- Outer shell and frame of a vacuum oven's door, which swings 180°. 2,000 a year.
- Datum: centre of the outer face; x toward the hinges, y up, depth inward.
- View: at least 200 square, clear. Behind it, centred, a shield's frame 279 square is glued on.
- Hinge pins of 7.94 enter top and bottom at x = 209, depth 12, and screw into blocks welded inside. The hinge bushes are 407 apart; a 0.5 shim goes between.
- Latch bush at (-198, 28): M16 with two flats 14 apart. It must not turn; its nut needs a socket 28 across from inside.
- A sheet cover closes the back at depth 21.2, on sixteen 3.5 tapping screws 8 from the edges.
- A sprung glass pane pushes outward with 75 N at each of (0, ±181), on blocks welded to face and lip.
- A hat section, welded upright inside the face at x = -163, keeps the door from twisting.
- Controls begin at x = -241.
- Indoors; wiped clean, touched by hand.

The door needs a stiff frame round a large window, and folded sheet gives shell and frame in one piece. I use 1.5 mm DC01, laser-cut, bent and powder-coated, which needs no tooling at 2,000 a year.

All four edges fold back 21.2 mm and end in 12 mm lips. Taking the strip above the window as a beam between hinge and latch, 75 N × 407 / 4 is 7.6 N m. With about 8,100 mm⁴ that makes 16 MPa. Flat sheet would bend by some 20 mm. The lips also take the cover's screws, in 2.8 mm pilot holes.

The window is 240 square, which leaves 19.5 mm all round for gluing the shield's frame.

The height of 406 leaves 1 mm between the bushes for shim and play. The 8.2 mm pin holes are drilled after folding, so that both lie on one axis.

The latch hole has flats 14.2 apart, which hold the bush against the handle's torque. Beside it the lip is cut back for the socket.

The part in CadQuery (millimetres):

```python
"""Door pan."""

import cadquery as cq

HEIGHT = 430
DEPTH = 360
FOOT_H = 32
MID_X, MID_Z = 231, FOOT_H + HEIGHT / 2  # the door's middle, in the oven's coordinates
CLEAR = {3: 3.4, 3.5: 4, 4: 4.5, 5: 5.5, 6: 6.6, 10: 11, 16: 16.3}  # clearance holes by thread
PILOT = {2.9: 2.4, 3.5: 2.8}  # pilot holes by tapping screw; the door's are 3.5
DOOR_W, DOOR_H, DOOR_T, DOOR_LIP = 444, 406, 22, 12
PAN_T, LINER_T = 1.5, 0.8  # the pan's folded edges are the door's frame; the liner only covers it
LINER_Y = DEPTH + 33
DOOR_Y = LINER_Y + DOOR_T
WINDOW = 240
WINDOW_R = 15
LINER_EDGE, LINER_PITCH, LINER_ROW = 8, (120, 108), (-1.5, -0.5, 0.5, 1.5)
LINER_SCREWS = [(k * LINER_PITCH[0], s * (DOOR_H / 2 - LINER_EDGE)) for s in (-1, 1) for k in LINER_ROW]
LINER_SCREWS += [(s * (DOOR_W / 2 - LINER_EDGE), k * LINER_PITCH[1]) for s in (-1, 1) for k in LINER_ROW]
PIVOT_X = 22
PIVOT_Y = DOOR_Y - 12
PIN_HOLE = 8.2
LATCH_X, LATCH_Z = MID_X + 198, MID_Z + 28  # the latch bush's axis, in the oven's coordinates
BUSH_FLATS = 14
SOCKET_ROOM = 28  # the door's lip is cut back for the socket on the bush's nut


def bent(points, t, r=None):
    """Section of folded sheet: the points follow one face, the metal lies to their left, r is the inside radius."""
    r = r or t
    line = [cq.Vector(*p) for p in points]
    ways = [(b - a).normalized() for a, b in zip(line, line[1:])]
    lefts = [cq.Vector(-way.y, way.x) for way in ways]
    other = [p + (a + b) * (t / (1 + a.dot(b))) for p, a, b in zip(line, lefts[:1] + lefts, lefts + lefts[-1:])]
    section = cq.Sketch().polygon([*line, *other[::-1], line[0]])
    for k in range(1, len(line) - 1):
        outer, inner = (line[k], other[k]) if ways[k - 1].cross(ways[k]).z > 0 else (other[k], line[k])
        section = section.vertices(cq.selectors.NearestToPointSelector(outer.toTuple())).fillet(r + t).reset()
        section = section.vertices(cq.selectors.NearestToPointSelector(inner.toTuple())).fillet(r).reset()
    return section


def channel(width, depth, t, lip=0, r=None):
    """Section of a channel whose back lies on the x axis and whose legs point down, with lips turned in."""
    legs = [(width / 2, -depth), (width / 2, 0), (-width / 2, 0), (-width / 2, -depth)]
    return bent([(width / 2 - lip, -depth), *legs, (lip - width / 2, -depth)] if lip else legs, t, r)


def pan(width, height, depth, t, lip=0):
    """Sheet with four edges folded down; its outer face lies on z = 0."""
    blank = cq.Workplane("YZ").placeSketch(channel(height, depth, t, lip)).extrude(width / 2 - 2 * t, both=True)
    sides = channel(width, depth - (2 * t if lip else 0), t)
    blank = blank.union(cq.Workplane("XZ").placeSketch(sides).extrude(height / 2 - 2 * t, both=True))
    if lip:  # the lips that are folded first stop short of the punch
        lipped = channel(width, depth, t, lip)
        blank = blank.union(cq.Workplane("XZ").placeSketch(lipped).extrude(height / 2 - depth - lip, both=True))
    return blank


LATCH_ON_DOOR = (MID_X - LATCH_X, LATCH_Z - MID_Z)

door = pan(DOOR_W, DOOR_H, DOOR_T - LINER_T, PAN_T, DOOR_LIP)

bush_hole = cq.Sketch().circle(CLEAR[16] / 2).rect(BUSH_FLATS + 0.2, CLEAR[16] + 1, mode="i")
door = door.cut(cq.Workplane("XY", origin=(*LATCH_ON_DOOR, 0)).placeSketch(bush_hole).extrude(-PAN_T))
window = cq.Sketch().rect(WINDOW, WINDOW).vertices().fillet(WINDOW_R).reset()
door = door.cut(cq.Workplane("XY").placeSketch(window).extrude(-PAN_T))

lip_face = cq.Workplane("XY", origin=(0, 0, LINER_T - DOOR_T))
door = door.cut(lip_face.pushPoints(LINER_SCREWS).circle(PILOT[3.5] / 2).extrude(PAN_T))
door = door.cut(lip_face.pushPoints([LATCH_ON_DOOR]).circle(SOCKET_ROOM / 2).extrude(PAN_T))

# for the hinge pins
door = door.cut(
    cq.Workplane("XZ", origin=(MID_X - PIVOT_X, 0, PIVOT_Y - DOOR_Y))
    .circle(PIN_HOLE / 2)
    .extrude(DOOR_H / 2, both=True)
)

result = door
```
